- Drives a rover's wheel from a strain wave gear and carries it on two ball bearings.
- Datum: the face on which the wheel's hub sits; distances run inboard.
- Hub: 40 mm pilot bore, six M5 screws on a 60 mm circle, which reach 7 mm in. A dust cap screws into the shaft's outer end with M24 × 1.5.
- Rotary seal for a 35 mm shaft: 11 to 18 mm.
- Bearings, 30 × 47 × 9 mm: 19 to 28 and 71 to 80 mm, with a loose spacer between their inner rings. An M30 × 1.5 nut, 7 mm wide, clamps them from the inboard side.
- Gear cup: seats at 88.6 mm, with an 11 mm pilot bore and six M5 on a 19 mm circle.
- Torque: 35 N m at peak, 95 if the wheel jams. A knock of 740 N acts 6.5 mm outboard of the datum.
- Rain and grit reach the outer end. Twelve a year.

Six M5 threads on a 19 mm circle must fit inside the nut's thread, and a 30 mm shaft leaves about 2 mm of metal between them. That settles the diameter. Strength would allow less: in the thinnest tube section 95 N m gives 95,000 / 4,031 = 24 MPa.

I turn it from 303 stainless, because the seal's lip runs on bare metal in the wet. The flange, 72 mm across and 8 mm thick, is one piece with the shaft and holds the wheel's threads.

A 35 mm step serves both as the seal's track and as the shoulder for the outer bearing. The bearing seats are 0.01 mm over size. Between them the shaft drops to 29.6 mm, so the outer bearing is forced over the two seats but slides freely between them.

A 20 mm bore from the outer end takes out weight. It stops at 68 mm, which leaves about 10 mm of solid metal behind the gear's screw holes.

The part in CadQuery (millimetres):

```python
"""Output shaft. Z runs outboard along the axle; the face on which the wheel's hub sits is at Z = 146."""

import cadquery as cq

CUP_L = 21.4
CUP_PILOT = 11
CUP_PCD = 19
CUP_THREAD = 5
CUP_THREAD_L = 8
SPLINE_AT = 36
CUP_END = SPLINE_AT + CUP_L
WHEEL_BEARING, WHEEL_BEARING_AT, WHEEL_SEAL = (30, 47, 9), (66, 118), (35, 52, 7)  # 6906
FLANGE_D = 72
FLANGE_T = 8
HUB_PILOT = 40
HUB_PCD = 60
TYRE_IN = 56
TYRE_W = 90
TYRE_OUT = TYRE_IN + TYRE_W
CAP_THREAD = 24
PITCH = {3: 0.5, 4: 0.7, 5: 0.8, 6: 1, 8: 1.25, 10: 1.5, 12: 1.5}
TIGHT = 0.01
EDGE = 0.5  # chamfer on the square outer edges

SEAL_AT = WHEEL_BEARING_AT[1] + WHEEL_BEARING[2] + 1
SPACER_AT = WHEEL_BEARING_AT[0] + WHEEL_BEARING[2]
SHAFT_HOLLOW, CAP_SEAT = 78, TYRE_OUT - 10
HOLLOW_D = 20

# radii
cup_pilot = (CUP_PILOT - 0.02) / 2
journal = (WHEEL_BEARING[0] + TIGHT) / 2
bearing_relief = 27.6 / 2
spacer_relief = (WHEEL_BEARING[0] - 0.4) / 2
seal = WHEEL_SEAL[0] / 2
flange = FLANGE_D / 2
hub_pilot = (HUB_PILOT - 0.02) / 2
cap = CAP_THREAD / 2
hollow = HOLLOW_D / 2

# (radius, z), up the outside and back down the bore
half_section = [
    (0, CUP_END - 3),
    (cup_pilot - EDGE, CUP_END - 3),
    (cup_pilot, CUP_END - 3 + EDGE),
    (cup_pilot, CUP_END),
    (journal - EDGE, CUP_END),
    (journal, CUP_END + EDGE),
    (journal, WHEEL_BEARING_AT[0] + 0.5),
    (bearing_relief, WHEEL_BEARING_AT[0] + 0.5),
    (bearing_relief, WHEEL_BEARING_AT[0] + 3),
    (journal, WHEEL_BEARING_AT[0] + 3),
    (journal, SPACER_AT + 3),
    (spacer_relief, SPACER_AT + 3),
    (spacer_relief, WHEEL_BEARING_AT[1] - 3),
    (journal, WHEEL_BEARING_AT[1] - 3),
    (journal, SEAL_AT - 1),
    (seal - EDGE, SEAL_AT - 1),
    (seal, SEAL_AT - 1 + EDGE),
    (seal, TYRE_OUT - FLANGE_T),
    (flange - EDGE, TYRE_OUT - FLANGE_T),
    (flange, TYRE_OUT - FLANGE_T + EDGE),
    (flange, TYRE_OUT - EDGE),
    (flange - EDGE, TYRE_OUT),
    (hub_pilot, TYRE_OUT),
    (hub_pilot, TYRE_OUT + 4 - EDGE),
    (hub_pilot - EDGE, TYRE_OUT + 4),
    (cap + EDGE, TYRE_OUT + 4),
    (cap, TYRE_OUT + 4 - EDGE),
    (cap, CAP_SEAT),
    (hollow + EDGE, CAP_SEAT),
    (hollow, CAP_SEAT - EDGE),
    (hollow, SHAFT_HOLLOW),
    (0, SHAFT_HOLLOW),
]

shaft = cq.Workplane("XZ").polyline(half_section).close().revolve(360, (0, 0), (0, 1))

# A blind thread is drilled three pitches deeper.
cup_face = cq.Workplane("XY", origin=(0, 0, CUP_END))
shaft = (
    shaft.copyWorkplane(cup_face)
    .polarArray(CUP_PCD / 2, 0, 360, 6)
    .circle((CUP_THREAD - PITCH[CUP_THREAD]) / 2)
    .cutBlind(CUP_THREAD_L + 3 * PITCH[CUP_THREAD])
    .copyWorkplane(cup_face)
    .polarArray(CUP_PCD / 2, 0, 360, 6)
    .circle(CUP_THREAD / 2)
    .cutBlind(CUP_THREAD_L)
)

# M5 threads through the flange
shaft = (
    shaft.copyWorkplane(cq.Workplane("XY", origin=(0, 0, TYRE_OUT)))
    .polarArray(HUB_PCD / 2, 0, 360, 6)
    .circle(5 / 2)
    .cutBlind(-FLANGE_T)
)

result = shaft
```
